Both the main gear and the long arm of a window operator turn on one fixed pivot between two zinc castings. Heights are from the floor of the lower casting's recess.
- Lower recess: 9.96 mm across, 2.7 deep. Upper recess: 21.96 mm across, mouth at 15.5, floor at 18.
- A 6 mm post rises from the lower casting through the pivot; its end is headed at 14.5, 8.5 mm across and 1.4 high.
- Gear: 14 mm bore, 4.8 thick, its middle at 8.7. Arm: 14.1 mm bore, 3 thick, above it. Washer: 12 mm bore, 22 mm outside, 1.5 thick, below the gear, to be held here.
- Gear and arm turn freely and separately, yet the arm's tip, 258 mm out, may droop 2 mm at most.
- Load: up to 3,400 N across the gear, and about 700 N of side thrust.
- Greased. 200,000 a year.

The droop limit governs. Gear and arm together are 7.8 mm thick, and I make the journal 7.92 mm long between its shoulders. That 0.12 mm of play, across a 22 mm flange, lets the tip fall 258 × 0.12/22 = 1.4 mm.

The washer sits on a 12 mm step below the journal, against the journal's shoulder, and a 0.9 mm lip is flared over it at assembly. The shoulder sets the play, so the flaring can't pinch the gear.

The journal is 13.92 mm across; 3,400 N over the gear's 4.8 mm is 51 MPa. Low-carbon C10C wire can be cold formed to this shape, pierced to 6.4 mm and still flared. One grinding plunge finishes the journal and both shoulders, and the piece is zinc plated.

The 10 mm small end and the 22 mm flange are each 0.04 mm over their recesses, so both castings hold it. A hollow in the flange takes the post's head.

CAD program (CadQuery, mm):

```python
"""Bearing, upright on z with its small end down. The floor of the lower casting's recess is at z = 11.9 (SPIGOT_Z), not 0; the sun is the main gear."""

import cadquery as cq

ARM_T = 3.0
END_PLAY, FIT = 0.12, 0.08  # the bearing's journal is this much longer than sun and long arm; play of shafts in their bores
SUN_T = 4.8
MID = 20.6  # middle of the sun gear
SUN_Z = MID - SUN_T / 2
LONG_Z = SUN_Z + SUN_T + END_PLAY / 3
FACE = MID + 6.8
PIVOT_D, FLANGE_D, BEARING_TOP = 14.0, 22.0, FACE + 2.2  # the flange's knurl, which bites into the zinc, is drawn smooth
JOURNAL_Z = (SUN_Z - END_PLAY / 3, LONG_Z + ARM_T + END_PLAY / 3)
WASHER_BORE = 12.0
WASHER_T = 1.5
WASHER_Z = JOURNAL_Z[0] - WASHER_T
LIP_D, LIP_T, SPIGOT_D, SPIGOT_Z = 13.6, 0.9, 10.0, MID - 8.7
BEARING_BORE = 6.4
SWAGE_D = 8.5
SWAGE_Z = FACE - 1

# Flanged sleeve of three diameters; the lip clamps the washer on the journal's shoulder, so sun and long arm stay free
journal = (PIVOT_D - FIT) / 2
bearing = (
    cq.Workplane("XZ")
    .moveTo(BEARING_BORE / 2, SPIGOT_Z)
    .lineTo(SPIGOT_D / 2 - 0.4, SPIGOT_Z)
    .tangentArcPoint((0.4, 0.4))
    .lineTo(SPIGOT_D / 2, WASHER_Z - LIP_T)
    .lineTo(LIP_D / 2 - 0.6, WASHER_Z - LIP_T)
    .tangentArcPoint((0.6, 0.6))
    .lineTo(LIP_D / 2, WASHER_Z)
    .lineTo(WASHER_BORE / 2, WASHER_Z)
    .lineTo(WASHER_BORE / 2, JOURNAL_Z[0])
    .lineTo(journal, JOURNAL_Z[0])
    .lineTo(journal, JOURNAL_Z[1])
    .lineTo(FLANGE_D / 2, JOURNAL_Z[1])
    .lineTo(FLANGE_D / 2, BEARING_TOP - 0.6)
    .tangentArcPoint((-0.6, 0.6))
    # the hollow for the centre post's head
    .lineTo(SWAGE_D / 2 + 1, BEARING_TOP)
    .lineTo(SWAGE_D / 2 + 0.8, SWAGE_Z)
    .lineTo(BEARING_BORE / 2, SWAGE_Z)
    .close()
    .revolve(360, (0, 0, 0), (0, 1, 0))
)

result = bearing
```
